- Closes the back of a robot's head, holds the display and camera from behind, and takes the screws that carry the head.
- Datum: tilt axis at the head's middle; y to the rear, z up.
- Shell opening: 173 wide, z 31.5 to 164.5, corners R2.5, rear edge at y 24. Two posts end at y 21.5, at x ±78, z 154, for 2.9 mm tapping screws.
- Display: its back is at y -28, 165 x 105 mm round z 86.5. The middle 110 x 70 is taken by electronics and plugs. It needs soft support.
- Depth camera: its back is at y -8.5, with M3 threads at x ±22.5, z 151.5.
- The neck's yoke: two M3 screws come up through the shell's floor at x ±11, y 0.
- Load: 0.6 kg, and up to 2 N m from the tilt drive.
- Heat inside: 6 W.
- Make 50 a year.

With its posts, the lid replaces separate brackets. Four of 7 mm stand at x ±70.5, outside the display's electronics, and end 1 mm short of its back. Foam pads of 1.5 mm fill that gap and press the glass forward without a hard point.

Two 10 mm bosses reach the camera's back. They are hollow, so an M3 screw goes in from outside and seats 4 mm from the camera.

The yoke's screws pass the shell's floor and end in inserts in a keel, 34 mm wide and 9 high. They clamp shell, lid and yoke together, so two tapping screws at the top are enough to close the head.

The panel is 2.5 mm thick with 0.2 mm of clearance all round. Eleven upright slots, 36 x 3 mm, let the heat out. PA12 is printed in powder because posts 48.5 mm long need no draft that way.

The model, in CadQuery:

```python
"""Head lid. Its posts hold the camera and, through foam pads, the display; the yoke's screws go into its keel"""

import cadquery as cq

SIDES = (1, -1)
CLEAR = {3: 3.4}  # ISO 273 clearance holes
HEAD_ROOM = {3: 6.2}  # counterbores
FOAM_GAP = 1


def grid(a, b, centre=(0, 0)):
    """The four corners of a rectangular hole pattern."""
    return [(centre[0] + i * a / 2, centre[1] + j * b / 2) for i in SIDES for j in SIDES]


def both(*points):
    """The points and their mirror images in the first coordinate."""
    return [(s * u, v) for s in SIDES for u, v in points]


VENT_H = 36
VENT_PITCH = 8.25
HEAD_W, HEAD_Y, HEAD_BOTTOM, HEAD_H, HEAD_WALL, HEAD_EDGE = 178, (-36, 24), 29, 138, 2.5, 5
HEAD_TOP = HEAD_BOTTOM + HEAD_H
SCREEN_Z = HEAD_BOTTOM + 57.5
EYE_Z = HEAD_TOP - 15.5
YOKE_HOLES = both((11, 0))
DISPLAY, DEPTH_CAMERA = (165, 105, 5.5), (90, 24, 25)
DEPTH_CAMERA_HOLES = both((22.5, EYE_Z))
HEAD_SCREWS = both((78, HEAD_TOP - 13))
DISPLAY_POSTS, POST_D = grid(DISPLAY[0] - 24, DISPLAY[1] - 16, (0, SCREEN_Z)), 7

HEAD_FRONT, HEAD_BACK = HEAD_Y[0] + HEAD_WALL, HEAD_Y[1] - HEAD_WALL  # the inner faces

floor = HEAD_BOTTOM + HEAD_WALL
camera_back = HEAD_FRONT + DEPTH_CAMERA[2]
display_back = HEAD_FRONT + DISPLAY[2] + FOAM_GAP
lid_bottom, lid_top = floor + 0.2, HEAD_TOP - HEAD_WALL - 0.2

# sketch coordinates: (x, z); both planes face the front of the head
outside = cq.Workplane("XZ", origin=(0, HEAD_Y[1], 0))
inside = cq.Workplane("XZ", origin=(0, HEAD_BACK, 0))

lid = (
    outside.center(0, (lid_bottom + lid_top) / 2)
    .rect(HEAD_W - 2 * HEAD_WALL - 0.4, lid_top - lid_bottom)
    .extrude(HEAD_WALL)
    .edges("|Y")
    .fillet(HEAD_EDGE - HEAD_WALL)
)

posts = inside.pushPoints(DISPLAY_POSTS).circle(POST_D / 2).extrude(HEAD_BACK - display_back)
camera_posts = inside.pushPoints(DEPTH_CAMERA_HOLES).circle(10 / 2).extrude(HEAD_BACK - camera_back)
lid = lid.union(posts).union(camera_posts)

lid = (
    lid.copyWorkplane(outside)
    .pushPoints(DEPTH_CAMERA_HOLES)
    .circle(HEAD_ROOM[3] / 2)
    .cutBlind(HEAD_Y[1] - (camera_back + 4))
    .copyWorkplane(outside)
    .pushPoints(DEPTH_CAMERA_HOLES)
    .circle(CLEAR[3] / 2)
    .cutBlind(HEAD_Y[1] - camera_back)
)

keel = (
    cq.Workplane("XY", origin=(0, (HEAD_BACK - 7) / 2, floor))
    .rect(34, HEAD_BACK + 7)
    .extrude(9)
    .edges("|Z")
    .fillet(1)
)
lid = (
    lid.union(keel)
    .copyWorkplane(cq.Workplane("XY", origin=(0, 0, floor)))
    .pushPoints(YOKE_HOLES)
    .circle(4 / 2)
    .cutBlind(7)
)

lid = (
    lid.copyWorkplane(outside)
    .pushPoints(HEAD_SCREWS)
    .circle(CLEAR[3] / 2)
    .cutBlind(HEAD_WALL)
    .copyWorkplane(outside)
    .center(0, SCREEN_Z + 10)
    .rarray(VENT_PITCH, 1, 11, 1)
    .slot2D(VENT_H, 3, 90)
    .cutBlind(HEAD_WALL)
)

result = lid
```
